Each of a crimper's two handles has this lever as its core, one of them turned over, so 100,000 are needed a year. Datum is the head's centre pin, tool shut, y toward the nose. The lever turns 14° on a 4 mm pin at (20.5, 20.7) and lifts a 4 mm pin at (0, 24.7), which can only move in y; 300 N on the grip, 102 mm below the pivot, puts 1,435 N there. A flat 1.5 mm second cheek, 9.5 mm over both outer faces, shares this load; its rivets, 4 mm thick and stepped to 3 mm through it and the channel's short wall, are at (13.8, -49.2) and (16.0, -69.1). A 0.5 mm blade with a 5° tapered back lies on the outer face, held by an M2 screw at (6.7, -14.5), beside a 3 mm rivet at (13, -4.5). The head plates are 13 mm apart. Ratchet pins of 3 mm fit at (13.1, -40.7) and (18.8, -92.9), the latter with neighbours 4.7 mm either side. A plastic grip pushes on, leaning 6.25° outward, 10.9 mm between its ribs, with a catch window at (17.6, -117.7).

A folded channel of 1.5 mm C45 gives a stiff handle at low weight. One wall runs on as the cheek with pivot and drive holes. Two such cheeks would overlap in the flat blank, which is why the second is a separate piece.

The progressive die folds the channel 11 mm wide with a 2.25 mm inside radius. Holes through both walls are drilled in line afterwards, then the lever is hardened to 45 HRC and blackened. The channel's back ends in an 8 mm long rounded relief; the peak stress there is estimated at 560 MPa under 300 N and must be tested.

The drive hole is a slot 4.8 × 4.1 mm along the arm, as the pin's distance from the pivot changes by 0.4 mm. Three half-sheared pegs stand on the outer face: two back the blade, and the two that are 0.65 mm high ride on the head plate and keep the blade off it. Barbs 0.7 mm high snap into the grip, whose ribs grip the walls.

CAD program (FreeCAD, mm):

```python
"""Lever, in the handle's frame: the origin lies at (5.75, -40) from the head's centre pin, in the head's middle plane.
x points outward and y toward the head, both turned 6.25° anticlockwise from the head's x and y."""

import FreeCAD as App
import Part
from FreeCAD import Vector
from math import cos, radians, sin, tan

Z = Vector(0, 0, 1)

NEST_T = 2
NEST_LAYERS = 5
SHIM_T = 1.5
FLOOR_T = 1.5
INSIDE = (NEST_LAYERS * NEST_T + SHIM_T + FLOOR_T) / 2  # inner faces of the head plates
PIN_X = 20.5
PIVOT_Y = 20.7
RIVET_D = 3
PIN_D = 4
PLAY = 0.1
SEATED = PLAY / 2  # the return springs and the crimp hold the pivot pin and the drive pin on one side of their holes, so these are offset by this
ARM_SHUT = 11
KNUCKLE_R = 7.5
LONG_STRIP = 12
BLADE_T = 0.5
EDGE_Z = (LONG_STRIP + BLADE_T) / 2
END_PLAY = 0.2  # of a lever between the head plates
BLADE_SCREW_AT = (6.7, -14.5)
BLADE_HOLE = 2.2
BLADE_BACK = 4.1
BLADE_TAPER = 5
SEAT_X = 4
LEVER_RIVET_AT = (13, -4.5)
BLADE = App.Placement(Vector(*BLADE_SCREW_AT, 0), App.Rotation(Z, BLADE_TAPER))
PEG_D = 2.5
FAR_PEG_AT = (14.8, 6.5)
RIDE_H = INSIDE - END_PLAY / 2 - (EDGE_Z - BLADE_T)
BLADE_PEGS = [(tuple(BLADE.multVec(Vector(BLADE_BACK + PEG_D / 2, y, 0)))[:2], high, PEG_D) for y, high in ((3, RIDE_H), (-12, BLADE_T))]
PEGS = [*BLADE_PEGS, (FAR_PEG_AT, RIDE_H, PEG_D)]
HANDLE = App.Placement(Vector(5.75, -40, 0), App.Rotation(Z, 6.25))
LEVER_T, LEVER_R, LEVER_W, LEVER_BACK, LEVER_TOP, LEVER_END = 1.5, 2.25, 11, 15, 3, -85
LEVER_EDGE = 2.4
LEVER_TAPER = 0.6
NECK_Y = -14
FOLD_TOP, RELIEF_L = 0, 8  # the channel's back ends in a long round relief
LEVER_Z = -(LONG_STRIP - BLADE_T) / 2  # outer face of the long cheek
BEND_X = LEVER_BACK - LEVER_R - LEVER_T
BARB_Y, BARB_H, BARB_L = -77, 0.7, 3  # they snap into the grip
BAR_PIN_AT, HOUSING_PIN_AT, RATCHET_PIN_D, CHEEK_RIVETS = (7.2, -1.5), (7.2, -54), 3, [(7, -10), (7, -30)]
HOLE_STEP = (0.8, 4.6)


def shape(*corners):
    """A polygon; a corner's third number rounds it."""
    points = [Vector(c[0], c[1], 0) for c in corners]
    runs = []
    for i, (p, corner) in enumerate(zip(points, corners)):
        if len(corner) < 3:
            runs.append([p])
            continue
        radius = corner[2]
        a = (points[i - 1] - p).normalize()
        b = (points[(i + 1) % len(points)] - p).normalize()
        half = a.getAngle(b) / 2
        length = radius / tan(half)
        middle = p + (a + b).normalize() * (radius / sin(half) - radius)
        runs.append([p + a * length, middle, p + b * length])
    edges = []
    for run, following in zip(runs, runs[1:] + runs[:1]):
        if len(run) == 3:
            edges.append(Part.Arc(*run).toShape())
        edges.append(Part.LineSegment(run[-1], following[0]).toShape())
    return Part.Face(Part.Wire(edges))


def plate(z, outline):
    """A wall of the sheet, its lower face at z."""
    return outline.translated(Vector(0, 0, z)).extrude(Vector(0, 0, LEVER_T))


def pins(d, z, height, *centres):
    return Part.makeCompound([Part.makeCylinder(d / 2, height, Vector(x, y, z)) for x, y in centres])


def three(middle, step):
    return [(middle[0] + k * step[0], middle[1] + k * step[1]) for k in (-1, 0, 1)]


def in_handle(*corners):
    """Corners given in the head's frame, as the handle's frame sees them."""
    return [(*tuple(HANDLE.inverse().multVec(Vector(x, y, 0)))[:2], *rest) for x, y, *rest in corners]


def edge_x(y):
    return LEVER_EDGE + (LEVER_TOP - y) * tan(radians(LEVER_TAPER))


def tang_edge(end):
    """A wall's open edge, down to its end; the full length has a barb."""
    barb = [(edge_x(BARB_Y), BARB_Y), (edge_x(BARB_Y) - BARB_H, BARB_Y), (edge_x(BARB_Y - BARB_L), BARB_Y - BARB_L)] if end < BARB_Y else []
    return [*barb, (edge_x(end), end, 1.5)]


def slot2d(length, d):
    """A slot along x, centred on the origin."""
    w, r = (length - d) / 2, d / 2
    return Part.Face(Part.Wire([
        Part.LineSegment(Vector(-w, -r, 0), Vector(w, -r, 0)).toShape(),
        Part.Arc(Vector(w, -r, 0), Vector(w + r, 0, 0), Vector(w, r, 0)).toShape(),
        Part.LineSegment(Vector(w, r, 0), Vector(-w, r, 0)).toShape(),
        Part.Arc(Vector(-w, r, 0), Vector(-w - r, 0, 0), Vector(-w, -r, 0)).toShape(),
    ]))


def long_cheek(end):
    """Knuckle, pivot eye, blade seat and tang; a wide radius leads from the tang into the shoulder."""
    z, t = LEVER_Z, LEVER_T
    arm = App.Placement(Vector(PIN_X, PIVOT_Y, 0), App.Rotation(Z, -ARM_SHUT)) * App.Placement(Vector(-PIN_X * (1 + 1 / cos(radians(ARM_SHUT))) / 2, 0, 0), App.Rotation())
    knuckle = App.Placement(Vector(0, 0, z), App.Rotation()) * HANDLE.inverse() * arm
    centre = knuckle.Base
    head = in_handle((24.6, -26, 4), (24.9, -20.3, 3), (21.9, -12, 5), (21.9, 2, 10), (PIN_X + 4, 15, 10), (PIN_X + 4, PIVOT_Y + 3.45, 4), (0, PIVOT_Y + 7.1), (-3.5, 19.5),
                     (5.5, 7, 5), (5.5, -4, 3), (SEAT_X, -7, 3), (SEAT_X, -33, 3))
    outline = shape(*tang_edge(end), (BEND_X, end), (BEND_X, FOLD_TOP + 5, 9), *head, (0.2, 0, 10), (edge_x(NECK_Y), NECK_Y + 2, 10))
    slot = slot2d(PIN_D + PLAY + 0.7, PIN_D + PLAY).extrude(Vector(0, 0, t))
    slot.Placement = knuckle * App.Placement(Vector(0, SEATED, 0), App.Rotation())

    cheek = plate(z, outline).fuse(pins(2 * (KNUCKLE_R - 0.7), z, t, (centre.x, centre.y))).removeSplitter()
    corners = [e for e in cheek.Edges if e.BoundBox.ZLength > t / 2 and (e.CenterOfMass - centre).Length < KNUCKLE_R]
    cheek = cheek.makeFillet(2, corners)
    cheek = cheek.cut(slot)
    cheek = cheek.cut(pins(PIN_D + PLAY, z, t, *in_handle((PIN_X, PIVOT_Y - SEATED))))
    cheek = cheek.cut(pins(BLADE_HOLE, z, t, *in_handle(BLADE_SCREW_AT)))
    return cheek.cut(pins(RIVET_D + PLAY, z, t, *in_handle(LEVER_RIVET_AT)))


def relief_points():
    """The relief's edge, a quarter of an ellipse in the flat: the share of the bend, and y."""
    return [(1 - cos(radians(a)), FOLD_TOP - RELIEF_L * sin(radians(a))) for a in range(0, 91, 10)]


def fold_relief():
    """It runs square to the sheet round both bends and across the back."""
    r, middle = LEVER_R, LEVER_Z + LEVER_W / 2

    def gate(y):
        x0, x1, top = r - 0.5, r + LEVER_T + 0.5, FOLD_TOP + 0.3
        return [Vector(x0, y, 0), Vector(x1, y, 0), Vector(x1, top, 0), Vector(x0, top, 0), Vector(x0, y, 0)]

    sections = []
    for share, y in relief_points():
        turn = App.Placement(Vector(BEND_X, 0, LEVER_Z + LEVER_T + r), App.Rotation(Vector(0, 1, 0), 90 - 90 * share))
        sections.append(Part.makePolygon([turn.multVec(p) for p in gate(y)]))
    half = LEVER_W / 2 - LEVER_T - r
    back = Part.Face(Part.makePolygon(gate(FOLD_TOP - RELIEF_L)))
    back = back.translated(Vector(BEND_X, 0, middle - half)).extrude(Vector(0, 0, 2 * half))
    bend = Part.makeLoft(sections, True, True)
    return bend.multiFuse([bend.mirror(Vector(0, 0, middle), Z), back])


def short_wall():
    return shape((BEND_X, LEVER_TOP), (edge_x(LEVER_TOP), LEVER_TOP, 1.5), *tang_edge(LEVER_END), (BEND_X, LEVER_END))


# A channel whose one wall runs on as a cheek. Two would overlap in the blank, so the second is riveted in
z0, z1, t, r = LEVER_Z, LEVER_Z + LEVER_W, LEVER_T, LEVER_R
profile = shape((BEND_X - 1, z0), (LEVER_BACK, z0, r + t), (LEVER_BACK, z1, r + t), (BEND_X - 1, z1),
                (BEND_X - 1, z1 - t), (LEVER_BACK - t, z1 - t, r), (LEVER_BACK - t, z0 + t, r), (BEND_X - 1, z0 + t))
profile = profile.rotated(Vector(0, 0, 0), Vector(1, 0, 0), 90).translated(Vector(0, FOLD_TOP, 0))
channel = profile.extrude(Vector(0, LEVER_END - FOLD_TOP, 0))

part = long_cheek(LEVER_END).fuse(channel).removeSplitter()
part = part.cut(fold_relief())
part = part.fuse(plate(z1 - t, short_wall())).removeSplitter()
part = part.cut(pins(RATCHET_PIN_D, z0, LEVER_W, BAR_PIN_AT, *three(HOUSING_PIN_AT, HOLE_STEP)))
part = part.cut(pins(RIVET_D + PLAY, z0, LEVER_W, *CHEEK_RIVETS))
part = part.cut(pins(PIN_D + PLAY, z0, t, *CHEEK_RIVETS))

# The half-shears: pegs on the face, and their slightly wider pits on the far side
for at, high, d in PEGS:
    part = part.fuse(pins(d, z0 - high, 2 * high, *in_handle(at)))
    part = part.cut(pins(d + PLAY, z0 + t - high, 2 * high, *in_handle(at)))

result = part.removeSplitter()
Part.show(result)
```
